Design the piece that joins a long bath spout to its swivel and turns the water from vertical to horizontal. The origin is the swivel axis at the spout's top face, z up.

- Spout tube: 28 x 12 mm outside with R5 corners and 1.5 mm wall, its top at z = 0. Its end is coped to a 28 mm cylinder about the axis and is welded on.
- Fixed nipple: an 18 mm bore from z = 6 to 27, with a 0.6 mm chamfer at its mouth. Two O-rings, 14.5 x 2 mm, seal in it.
- Collar: its lip fills z = 0.5 to 2.8 round an 18.4 mm hole. A split ring, 3 mm thick with 16.4 mm bore, rests on the lip and carries the spout.

A hand may press 100 N on the spout's end, 330 mm out. The water runs at up to 19 L/min and 80 °C. The swivel must turn smoothly for years. Volume: 30,000 a year.

The hand's 33 N·m goes through the spigot, so that comes first. It is 17.94 mm across, 0.06 mm under the nipple's bore, and 26.5 mm long. It bears above and below the O-rings, over a span of 19 mm; a short bearing would let the spout's end sag and bind.

The weakest section under the full moment is the split ring's groove: 16.3 mm outside and 10 mm inside, 365 mm³, so 33,000 / 365 = 90 MPa. Stainless 304 bears that and welds to the tube.

The O-ring grooves are 14.7 mm across and 2.7 mm wide, which squeezes the 2 mm cords to 1.65 mm. The split ring is too thick to fall into them.

Below, a 28 mm round head, 12 mm high, matches the tube's cope, with R5 on its lower edges. A 9 mm port from the front meets the 10 mm bore and leaves 1.5 mm above and below. The piece is turned from bar; its underside and port are milled.

The part in OpenSCAD (millimetres):

```openscad
// Spout root.

$fn = 96;

SPOUT_W = 28;
SPOUT_H = 12;
SPOUT_R = 5;
// it bears on long lands below and above its O-rings
SPIGOT_D = 18;
SPIGOT_PLAY = 0.06;
SPIGOT_L = 26.5;
SPIGOT_BORE = 10;
SPIGOT_CHAMFER = 0.6;
SPIGOT_GROOVES = [14, 18.2];
SPIGOT_GROOVE_D = 14.7;
SPIGOT_GROOVE_W = 2.7;
SPLIT_Z = 2.8;
SPLIT_T = 3;
SPLIT_BORE = 16.4;
ROOT_PORT = 9;
EPS = 0.01;

// A round step about z.
module boss(d, z0, z1) {
    translate([0, 0, z0])
        cylinder(d = d, h = z1 - z0);
}

// A hole from z0 to z1 that ends in the drill's point.
module drilled(d, z0, z1) {
    point = d / 2 * tan(20) * (z1 > z0 ? 1 : -1);
    rotate_extrude()
        polygon([[0, z0], [d / 2, z0], [d / 2, z1], [0, z1 + point]]);
}

module groove(d, z, width) {
    difference() {
        boss(2 * d, z, z + width);
        boss(d, z - EPS, z + width + EPS);
    }
}

module spout_end() {
    intersection() {
        // the tube's underside runs through
        rotate([90, 0, 0])
            linear_extrude(SPOUT_W + 2 * EPS, center = true)
                hull() {
                    for (x = [-1, 1])
                        translate([x * (SPOUT_W / 2 - SPOUT_R), SPOUT_R - SPOUT_H])
                            circle(r = SPOUT_R);
                    translate([-SPOUT_W / 2, SPOUT_R - SPOUT_H])
                        square([SPOUT_W, SPOUT_H - SPOUT_R + EPS]);
                }
        boss(SPOUT_W, -SPOUT_H - EPS, 0);
    }
}

module spigot() {
    r = (SPIGOT_D - SPIGOT_PLAY) / 2;
    rotate_extrude()
        polygon([
            [0, -EPS],
            [r, -EPS],
            [r, SPIGOT_L - SPIGOT_CHAMFER],
            [r - SPIGOT_CHAMFER, SPIGOT_L],
            [0, SPIGOT_L]
        ]);
}

module root() {
    difference() {
        union() {
            spout_end();
            spigot();
        }
        for (z = SPIGOT_GROOVES)
            groove(SPIGOT_GROOVE_D, z, SPIGOT_GROOVE_W);
        groove(SPLIT_BORE - 0.1, SPLIT_Z, SPLIT_T + 0.15);
        drilled(SPIGOT_BORE, SPIGOT_L + EPS, -SPOUT_H / 2 - 2);
        translate([0, 0, -SPOUT_H / 2])
            rotate([90, 0, 0])
                drilled(ROOT_PORT, SPOUT_W, 0);
    }
}

root();
```
